This upper handle is the frame of a hand clamp, squeezed in the palm; 50,000 are needed a year. Positions are (x, z) in mm from a point on the adjusting screw's axis, x rearward. It permanently holds a forged 16MnCr5 jaw, 8 mm thick, whose root rises through its back ahead of x -1.8, with a tang underneath to x 20 and a dimple (R4, 1 deep) in each side at (-14.5, 4). A 7.9 mm moving jaw turns on a 6.5 mm rivet at (0, -3.5). A 9 mm ball on a 5 mm link slides along the axis, pushing 9 kN rearward and 3.9 kN up at x 66, and 7.4 and 2.9 kN at x 82; it must go in by hand but not drop out. An M8 × 1.25 screw backs it and needs 8 mm of thread. A spring hook pulls 33 N at (50.8, 3.7).

The ball's lift bends the handle most at the widest setting: 2.9 kN × 50 mm = 145 Nm at x 32. I use 3 mm 16MnCr5 sheet, blanked, pressed to a channel and curled to a 16 mm tube behind. It is the jaw's steel, so the two can be brazed and then case hardened together.

The cheeks stand 8.04 mm apart, a brazing gap of 0.02 mm a side. Staked pegs enter the jaw's dimples. The lips leave a 6 mm slot for the link, too narrow for the ball, which enters by a 9.5 mm keyhole at x 89. Two lugs stop it in front. The grip panel is sunk 0.4 mm with the wall kept at 3 mm, so the roof guides the ball with 0.1 mm of play.

The tube necks to an 11.5 mm collar with 10 mm of thread, which saves a separate nut. An ear lanced from the back takes the spring.

CAD program (CadQuery, mm):

```python
"""Fixed handle. Behind the cheeks the walls curl in to lips, and close to a neck and a collar with a brazed seam."""

import math

import cadquery as cq

JAW_PIVOT = (0, -3.5)
RIVET_D = 6.5
SEAT_PLAY = 0.1
JAW_T = 8
ROOT_REAR = -1.8
TANG_END = 20
STAKE, STAKE_D, STAKE_DEPTH = (-14.5, 4), 7, 0.3  # closes each cheek on the root for brazing
PEG_R, PEG_H = 4, 1  # the dome that the stake drives into a forged dimple in the root
FIXED_SHEET = 3
BRAZE_GAP = 0.02
CHEEK = JAW_T / 2 + BRAZE_GAP + FIXED_SHEET
TUBE_R, TUBE_START, NECK = 8, 34, (91, 99)
BORE_R = TUBE_R - FIXED_SHEET
FIXED_RUNS = [[(-26, CHEEK, 14, 5.5), (-14, CHEEK, 13.8, 5.5), (ROOT_REAR, CHEEK, 13, 5.5)],
              [(ROOT_REAR, CHEEK, 13, 5.5), (9, CHEEK, 11.7, 5.8), (TANG_END, CHEEK, 9.8, 6.5)],
              [(TANG_END, CHEEK, 9.8, 6.5), (25, 7.3, 9, 7), (30, 7.8, 8.3, 7.7), (TUBE_START, TUBE_R, TUBE_R, TUBE_R)],
              [(TUBE_START, TUBE_R, TUBE_R, TUBE_R), (NECK[0], TUBE_R, TUBE_R, TUBE_R)]]
FIXED_RIM, LIP_BLEND, LIP_Z = -20, (53, 58), -6.5
FIXED_CHEEK = [(-24, 16, 0), (-22.8, -15.3, 15), (30, -7.9, 150), (LIP_BLEND[0], LIP_Z, 0)]
JAW_SLOT_Z = 12.3
LIP_GAP, KEYHOLE_X, KEYHOLE_D, SEAM = 6, 89, 9.5, 0.1
LUG_L, LUG_W, LUG_RISE = 2.5, 1.8, 2
EAR_X, EAR_L, EAR_W = 45, 7.5, 3
EAR_Z, EAR_BEND_R, EAR_ANGLE = 6.1, 3, 50
THREAD_D = 8
COLLAR_R, COLLAR_END = 5.75, 109
COLLAR_WALL = 2.5  # coined from the sheet
NECK_OUTSIDE = [(LIP_BLEND[1], TUBE_R, 0), (95.3, TUBE_R, 12), (NECK[1], COLLAR_R, 1.5), (COLLAR_END, COLLAR_R, 1.2)]
NECK_INSIDE = [(COLLAR_END, COLLAR_R - COLLAR_WALL, 0), (98.3, COLLAR_R - COLLAR_WALL, 2), (94.6, BORE_R, 9.5), (LIP_BLEND[1], BORE_R, 0)]
PANEL_DEPTH, PIP_PITCH, PIP_R, PIP_HALF_L, PIP_H = 0.4, 5.5, 1.4, 2.1, 0.35
FIXED_PANEL = [(32, 10, 0), (38, 0.8, 7), (90.5, 0.8, 2), (90.5, 10, 0)]
FIXED_PIPS = [(42.5 + i * PIP_PITCH, 6.6) for i in range(9)] + [(45.2 + i * PIP_PITCH, 4) for i in range(8)]


def outline(corners):
    points = [(x, z) for x, z, _ in corners]
    sketch = cq.Sketch().polygon(points + points[:1])
    for x, z, radius in corners:
        if radius:
            sketch = sketch.reset().vertices(cq.selectors.NearestToPointSelector((x, z, 0))).fillet(radius)
    return sketch.reset()


def side_prism(corners):
    """A side outline, drawn out through the whole width."""
    return cq.Workplane("XZ", origin=(0, 2 * TUBE_R, 0)).placeSketch(outline(corners)).extrude(4 * TUBE_R)


def channel_body(inset=0):
    """A channel as a solid block, from its curved back to the level rim; with inset, the room inside it."""
    body = cq.Workplane()
    for run in FIXED_RUNS:
        sections = []
        for x, half, back, curve in run:
            half, shoulder = half - inset, back - curve
            section = (
                cq.Workplane("YZ", origin=(x, 0, 0))
                .moveTo(0, shoulder)
                .ellipseArc(half, curve - inset, 0, 180, startAtCurrent=False)
                .lineTo(-half, FIXED_RIM)
                .lineTo(half, FIXED_RIM)
                .close()
            )
            sections.append(section.val())
        body = body.union(cq.Solid.makeLoft(sections))
    return body


def grip_panel():
    """The skin that the die sinks, less the pips on both sides."""
    pip = (
        cq.Workplane()
        .ellipseArc(PIP_HALF_L, PIP_R, 0, 180, startAtCurrent=False)
        .close()
        .revolve(360, (0, 0, 0), (1, 0, 0))
    )
    floor_r = TUBE_R - PANEL_DEPTH
    pips = []
    for x, z in FIXED_PIPS:
        angle = math.degrees(math.acos(z / floor_r))
        for side in (1, -1):
            placed = pip.translate((x, 0, floor_r - PIP_R + PIP_H)).rotate((0, 0, 0), (1, 0, 0), side * angle)
            pips.append(placed.val())
    return side_prism(FIXED_PANEL).cut(channel_body(PANEL_DEPTH)).cut(cq.Compound.makeCompound(pips))


def fixed_handle_form():
    return channel_body().cut(grip_panel())


def fixed_handle_room():
    """The panel is embossed, so the wall keeps its thickness and the roof guides the ball."""
    return channel_body(FIXED_SHEET).cut(side_prism(FIXED_PANEL).cut(channel_body(FIXED_SHEET + PANEL_DEPTH)))


def fixed_handle_channel(rear):
    """The fixed handle as an open channel, up to its neck; rear continues the edge of its walls behind the cheeks."""
    channel = (
        fixed_handle_form()
        .cut(fixed_handle_room())
        .intersect(side_prism(FIXED_CHEEK + rear + [(rear[-1][0], TUBE_R + 2, 0), (TUBE_START, 16, 0)]))
    )
    # the jaw's root goes through the back
    slot_x = ROOT_REAR + 0.1 - 30
    root = cq.Workplane(origin=(slot_x, 0, 0)).box(30, 2 * (CHEEK - FIXED_SHEET), 40, centered=(False, True, True))
    back = cq.Workplane(origin=(slot_x, 0, JAW_SLOT_Z)).box(30, 20, 10, centered=(False, True, False))
    pivot = (
        cq.Workplane("XZ", origin=(0, 2 * TUBE_R, 0))
        .moveTo(*JAW_PIVOT)
        .circle((RIVET_D + SEAT_PLAY) / 2)
        .extrude(4 * TUBE_R)
    )
    return channel.cut(root).cut(back).cut(pivot)


handle = fixed_handle_channel([(LIP_BLEND[0], 0, 0), (NECK[0], 0, 0)])

lip_start = cq.Sketch().push([(BORE_R + FIXED_SHEET / 2, LIP_Z / 2)]).rect(FIXED_SHEET, -LIP_Z).reset()
lip_end = (
    cq.Sketch()
    .circle(TUBE_R)
    .circle(BORE_R, mode="s")
    .push([(LIP_GAP / 2 + TUBE_R / 2, -TUBE_R / 2)])
    .rect(TUBE_R, TUBE_R, mode="i")
    .reset()
)
lip = (
    cq.Workplane("YZ", origin=(LIP_BLEND[0], 0, 0))
    .placeSketch(lip_start, lip_end.moved(cq.Location(cq.Vector(0, 0, LIP_BLEND[1] - LIP_BLEND[0]))))
    .loft()
)
handle = handle.union(lip).union(lip.mirror("XZ"))

# lower half of the tube, with neck and collar
upper_half = cq.Workplane(origin=(LIP_BLEND[1], 0, 0)).box(
    NECK[0] - LIP_BLEND[1], 4 * TUBE_R, 2 * TUBE_R, centered=(False, True, False)
)
neck = (
    cq.Workplane()
    .placeSketch(outline(NECK_OUTSIDE + NECK_INSIDE))
    .revolve(360, (0, 0, 0), (1, 0, 0))
    .cut(upper_half)
)
handle = handle.union(neck)

# lugs, half sheared upward from the lips
lug_sketch = (
    cq.Sketch()
    .circle(TUBE_R)
    .circle(BORE_R, mode="s")
    .push([(0, -TUBE_R / 2)])
    .rect(LIP_GAP + 2 * LUG_W, TUBE_R, mode="i")
    .reset()
    .rect(LIP_GAP, 2 * TUBE_R, mode="s")
)
lugs = cq.Workplane("YZ", origin=(LIP_BLEND[1], 0, 0)).placeSketch(lug_sketch).extrude(LUG_L)
handle = handle.cut(lugs).union(lugs.translate((0, 0, LUG_RISE)))

# thread
thread = cq.Workplane("YZ", origin=(NECK[0], 0, 0)).circle(THREAD_D / 2).extrude(COLLAR_END - NECK[0])
handle = handle.cut(thread)

# slot for the link, keyhole and seam
slot = (
    cq.Workplane()
    .moveTo((LIP_BLEND[1] + KEYHOLE_X) / 2, 0)
    .rect(KEYHOLE_X - LIP_BLEND[1], LIP_GAP)
    .extrude(-TUBE_R - 1)
    .moveTo(KEYHOLE_X, 0)
    .circle(KEYHOLE_D / 2)
    .extrude(-TUBE_R - 1)
    .moveTo((KEYHOLE_X + COLLAR_END) / 2, 0)
    .rect(COLLAR_END - KEYHOLE_X, SEAM)
    .extrude(-TUBE_R - 1)
)
handle = handle.cut(slot)

# window of the ear
window = cq.Workplane(origin=(EAR_X, 0, 0)).box(EAR_L, EAR_W, 2 * TUBE_R, centered=(False, True, False))
handle = handle.cut(window)


def on_bend(radius, angle):
    """A point on the ear's bend, by its angle from the top."""
    return radius * math.sin(math.radians(angle)), radius * math.cos(math.radians(angle))


# ear for the spring
ear_t = FIXED_SHEET - PANEL_DEPTH
ear_outer, ear_inner = EAR_BEND_R + ear_t / 2, EAR_BEND_R - ear_t / 2
ear_straight = EAR_L - EAR_BEND_R * math.radians(EAR_ANGLE)
ear = (
    cq.Workplane("XZ", origin=(EAR_X - 0.5, EAR_W / 2, EAR_Z - EAR_BEND_R))
    .moveTo(0, ear_outer)
    .threePointArc(on_bend(ear_outer, EAR_ANGLE / 2), on_bend(ear_outer, EAR_ANGLE))
    .polarLine(ear_straight, -EAR_ANGLE)
    .polarLine(ear_t, -EAR_ANGLE - 90)
    .polarLine(ear_straight, 180 - EAR_ANGLE)
    .threePointArc(on_bend(ear_inner, EAR_ANGLE / 2), (0, ear_inner))
    .close()
    .extrude(EAR_W)
)
handle = handle.union(ear)

# stakes: a peg inside each cheek, and the punch's ring outside
for side in (1, -1):
    peg = (
        cq.Workplane(origin=(STAKE[0], side * (JAW_T / 2 - PEG_H + PEG_R), STAKE[1]))
        .sphere(PEG_R)
        .intersect(cq.Workplane().box(60, 2 * CHEEK - FIXED_SHEET, 60))
    )
    ring = (
        cq.Workplane("XZ", origin=(STAKE[0], side * CHEEK + STAKE_DEPTH, STAKE[1]))
        .circle(STAKE_D / 2)
        .extrude(2 * STAKE_DEPTH)
    )
    handle = handle.union(peg).cut(ring)

result = handle
```
